A sprayer aircraft's tank, 328 mm long, 292 mm wide and 32 kg when full, stands on this floor between two upright 4 mm plywood keels whose inner faces are 300 mm apart. The tank's lower edges are rounded by 40 mm, so its flat bottom is 212 mm wide. Measured from the tank's centre, a sump 44 mm across hangs 8 mm below the tank 128 mm aft, with its drain fitting under it, two 25 mm straps go round tank and floor 52 mm ahead and 52 mm aft, and bulkheads limit the floor to 176 mm ahead and 170 mm aft. A hard landing presses the tank down with 2.1 kN, spilt crop chemicals wet the floor, and ten are made a year.

The load has to reach two keels 300 mm apart, so the floor is really two cross beams, 74 and 80 mm wide, joined by 15 mm rails along the keels. I laser-cut it from 12 mm plywood and seal it.

The tank's flat bottom presses on the middle 212 mm of their span. As simple beams they carry 2,100 N × (300 mm / 4 − 212 mm / 8) = 102 N m. At mid-span, where the sump's hole bites 5 mm into the aft beam, 149 mm of width is left: 28 MPa, where plywood bears about 40. A 9 mm board would see 51 MPa, which is too much. The hole's edge is stressed higher than this sum shows, so the floor needs a load test.

A ring round a 50 mm hole clears the sump by 3 mm. Tabs 40 mm long enter the keels, notches of 28 × 4.5 mm in the edges pass the straps, and four 40 mm holes near the beams' ends save weight.

CAD program (build123d, mm):

```python
"""Tank floor. X runs aft, with the tank's centre at x = 992, y = 0; z = 0 is the floor's underside."""

from build123d import *

Z = Vector(0, 0, 1)
SIDES = (1, -1)  # right, left
PLAY = 0.2
SUMP_X = 1120
PLY = 4
PLY_MID = 6
KEEL_Y = 150
TRAYS = {"front": (500, 755, 600, (530, 700)), "tank": (880, 1156, 368, (900, 1080)),
         "pump": (1190, 1575, 400, (1240, 1510)), "rear": (1235, 1585, 560, (1290, 1530))}
TAB, TRAY_T = 40, {**dict.fromkeys(TRAYS, PLY_MID), "tank": 12}
FLOOR_BEAMS, FLOOR_RAIL, FLOOR_R, FLOOR_SUMP_HOLE = ((TRAYS["tank"][0], 954), (1020, 1100)), 15, 15, 50  # x from, to; what joins them along each keel
FLOOR_HOLE_D, FLOOR_HOLE_Y = 40, 114  # lightening, near each beam's ends
SHORT_ARM = 22
TANK_X = 992
STRAP_W = 25
SPRAY_STRAPS = (-52, 52)
UNITS = {
    "Generator controller": ("front", 540, -52, ((0, -42), (0, 42))),
    "Ignition": ("front", 540, 72, ((0, -42), (0, 42))),
    "Fuel pump": ("shelf", 895, -392, ((-42, 0), (42, 0))),
    "Header tank": ("shelf", 1030, -392, ((-55, 0), (55, 0))),
    "Spray pump": ("pump", 1440, -75, [(x, y) for x in (-45, 45) for y in (-42, 42)]),
    "Spray valve": ("pump", 1470, 70, ((0, -32), (0, 32))),
    "Servo hub": ("lid", 1425, 10, ((0, -56), (0, 56))),
}
THROTTLE_SERVO_AT = (602, 20)
BRAKE_SERVO_AT = (1306, 45)
ANCHOR_AHEAD = 75
ANCHOR_SPOTS = (("front", THROTTLE_SERVO_AT[0] + SHORT_ARM, THROTTLE_SERVO_AT[1] - ANCHOR_AHEAD, 90),
                *(("pump", BRAKE_SERVO_AT[0] + SHORT_ARM, side * (BRAKE_SERVO_AT[1] + ANCHOR_AHEAD), 90) for side in SIDES))
TEE_NUTS = {3: (4.5, 13), 4: (5.5, 15)}  # barrel, flange


def patch(x0, x1, y0, y1, radius=0.0, mode=Mode.ADD):
    """A rectangle between these limits, in the sketch at hand."""
    with Locations(((x0 + x1) / 2, (y0 + y1) / 2)):
        size = abs(x1 - x0), abs(y1 - y0)
        RectangleRounded(*size, radius, mode=mode) if radius else Rectangle(*size, mode=mode)


def cut_out(x0, x1, y0, y1, radius=0.0):
    patch(x0, x1, y0, y1, radius, Mode.SUBTRACT)


def holes(diameter, points):
    with Locations(*points):
        Circle(diameter / 2, mode=Mode.SUBTRACT)


def both_hands(spot):
    return [(spot[0], side * spot[1]) for side in SIDES]


def flat(sketch, thickness):
    """The sketch as a plate from z = 0 up."""
    with BuildPart() as plate:
        extrude(sketch.sketch, thickness, dir=Z)
    return plate.part


def unit_holes(tray):
    return [(x + dx, y + dy) for on, x, y, spots in UNITS.values() if on == tray for dx, dy in spots]


def tray_outline(which):
    start, end, _, tabs = TRAYS[which]
    patch(start, end, -KEEL_Y, KEEL_Y)
    for x in tabs:
        patch(x - TAB / 2, x + TAB / 2, PLAY - KEEL_Y - PLY, KEEL_Y + PLY - PLAY)
    if unit_holes(which):
        holes(TEE_NUTS[4][0], unit_holes(which))
    if pegs := [(x, y) for on, x, y, _ in ANCHOR_SPOTS if on == which]:
        holes(8 + PLAY, pegs)


def strap_slots(points, turn=0):
    with Locations(*points):
        RectangleRounded(STRAP_W + 3, 5, 2, rotation=turn, mode=Mode.SUBTRACT)


(_, gap_from), (gap_to, back), ring = *FLOOR_BEAMS, TRAYS["tank"][1] - SUMP_X
with BuildSketch() as plan:
    tray_outline("tank")
    cut_out(gap_from, gap_to, FLOOR_RAIL - KEEL_Y, KEEL_Y - FLOOR_RAIL, FLOOR_R)
    for side in SIDES:
        cut_out(back, SUMP_X + ring + FLOOR_R, side * ring, side * (KEEL_Y + 2 * FLOOR_R), FLOOR_R)
    cut_out(SUMP_X, SUMP_X + ring, -ring, ring)
    with Locations((SUMP_X, 0)):
        Circle(ring)
    holes(FLOOR_SUMP_HOLE, [(SUMP_X, 0)])
    holes(FLOOR_HOLE_D, [spot for beam in FLOOR_BEAMS for spot in both_hands((sum(beam) / 2, FLOOR_HOLE_Y))])
    for x in SPRAY_STRAPS:
        strap_slots([(TANK_X + x, side * (KEEL_Y - 2)) for side in SIDES])

result = flat(plan, TRAY_T["tank"])
```
